One motor bends both joints of a robotic finger, and this rod couples the second to the first. With the finger straight, and y (toward the hand's back) and z (along the finger) from the knuckle axis, it joins a 2 mm pin fixed in the knuckle block at (3.8, 9.1) to a 2 mm pin in the fingertip at (-3.7, 50). The fingertip turns about (3.5, 45).

The knuckle bends 90 degrees and the fingertip 103. Below, the rod works in a slot 3 mm wide; above, in one of 2.4 mm; between them, the finger's cheeks are 8.3 mm apart. A worm wheel of 7.8 mm radius turns on the knuckle axis in the same plane, and the rod swings against it as the finger shuts. The greatest pull is about 220 N, with the finger shut. We need 600 a year.

A straight bar between the pins would run into the wheel when the finger shuts. So I hollow the rod's front edge with a radius of 7.95 mm, placed where the wheel then lies.

That leaves 2.95 mm of width, 2.8 mm thick, with its middle 1.2 mm off the line of pull. 220 N gives 27 MPa of tension and 64 of bending, about 90 MPa in all. The most heavily stressed place is higher up, just below where the rod thickens to 7 mm: there it is 2.98 mm wide and 2.8 mm thick, with its middle 1.6 mm off the line of pull, and takes 26 MPa of tension and 85 of bending, about 110 MPa. The upper eye, 3.8 mm across round a 2.05 mm hole and 2 mm thick, takes 63 MPa. 7075-T6 carries all of this easily and keeps the rod light.

Thickness follows the slots: 2.8 mm below and 2 mm above. Between them the rod swells to 7 mm, with rounded shoulders. Three thicknesses and a curved outline make it a milled part: outline, eyes and one side first, then the other side in soft jaws.

CAD program (FreeCAD, mm):

```python
"""Link, drawn flat with the finger straight: x and y here are the brief's y and z from the knuckle axis, and z runs across the finger from the rod's mid-plane."""

import math

import FreeCAD as App
import Part
from FreeCAD import Vector

WHEEL_ROOM = 7.95
ANCHOR = (3.8, 9.1)
LINK_PIN = (-3.7, 50)
LINK_W = 2.8
LINK_PAD_W = 7
LINK_TONGUE_W = 2
LINK_EYE = 1.9
LINK_HOLE = 2.05
LINK_SHOULDERS, LINK_SHOULDER_R = [((-9, 46.8), (2, 40.4)), ((2, 29.7), (-9, 35.5))], 2  # the two ends of its wide part


def outline(width, *corners):
    """A polygon, extruded to the width about z = 0; a corner (u, v, r) is rounded with the radius r."""
    points = [Vector(c[0], c[1], -width / 2) for c in corners]
    edges, ends = [], []
    for i, c in enumerate(corners):
        p = points[i]
        if len(c) == 3:
            r = c[2]
            a = (points[i - 1] - p).normalize()
            b = (points[(i + 1) % len(points)] - p).normalize()
            half = a.getAngle(b) / 2
            reach = r / math.tan(half)
            middle = p + (a + b).normalize() * (r / math.sin(half) - r)
            ends.append((p + a * reach, middle, p + b * reach))
        else:
            ends.append((p, None, p))
    for i, (start, middle, end) in enumerate(ends):
        if middle is not None:
            edges.append(Part.Arc(start, middle, end).toShape())
        edges.append(Part.LineSegment(end, ends[(i + 1) % len(ends)][0]).toShape())
    return Part.Face(Part.Wire(edges)).extrude(Vector(0, 0, width))


def discs(d, width, *centres):
    return [Part.makeCylinder(d / 2, width, Vector(x, y, -width / 2)) for x, y in centres]


def link_outline():
    """Crosses the finger from behind the knuckle to the front of the middle joint, clear of the wheel."""
    (ya, za), (yb, zb) = ANCHOR, LINK_PIN
    width = 2 * LINK_PAD_W
    body = outline(width, (ya + LINK_EYE, za), (ya + LINK_EYE, 17.5, 20), (yb + LINK_EYE, 34, 20), (yb + LINK_EYE, zb),
                   (yb - LINK_EYE, zb), (yb - LINK_EYE, 47, 6), (-4.8, 44, 6),
                   (-4.5, 33, 20), (ya - LINK_EYE, 18, 20), (ya - LINK_EYE, za))
    body = body.multiFuse(discs(2 * LINK_EYE, width, ANCHOR, LINK_PIN)).removeSplitter()
    return body.cut(discs(2 * WHEEL_ROOM, width, (ya - za + 0.1, za + ya + 0.3)))  # the wheel lies here when the finger is shut


def link_steps():
    """Where the link is thinned: its tongue in the tip, and its shank in the knuckle."""
    upper, lower = LINK_SHOULDERS
    return [outline(LINK_TONGUE_W, *upper, (2, 55), (-9, 55)), outline(LINK_W, *lower, (-9, 4), (9, 4), (9, 26))]


link = outline(LINK_PAD_W, *LINK_SHOULDERS[0], *LINK_SHOULDERS[1])
# the long edges of the two sloping shoulders
shoulders = [e for e in link.Edges if abs(e.CenterOfMass.z) > 1 and -8 < e.CenterOfMass.x < 1]
link = link.makeFillet(LINK_SHOULDER_R, shoulders)
link = link.multiFuse(link_steps()).removeSplitter()
link = link.common(link_outline())
link = link.cut(discs(LINK_HOLE, 2 * LINK_PAD_W, ANCHOR, LINK_PIN))

result = link.removeSplitter()
Part.show(result)
```
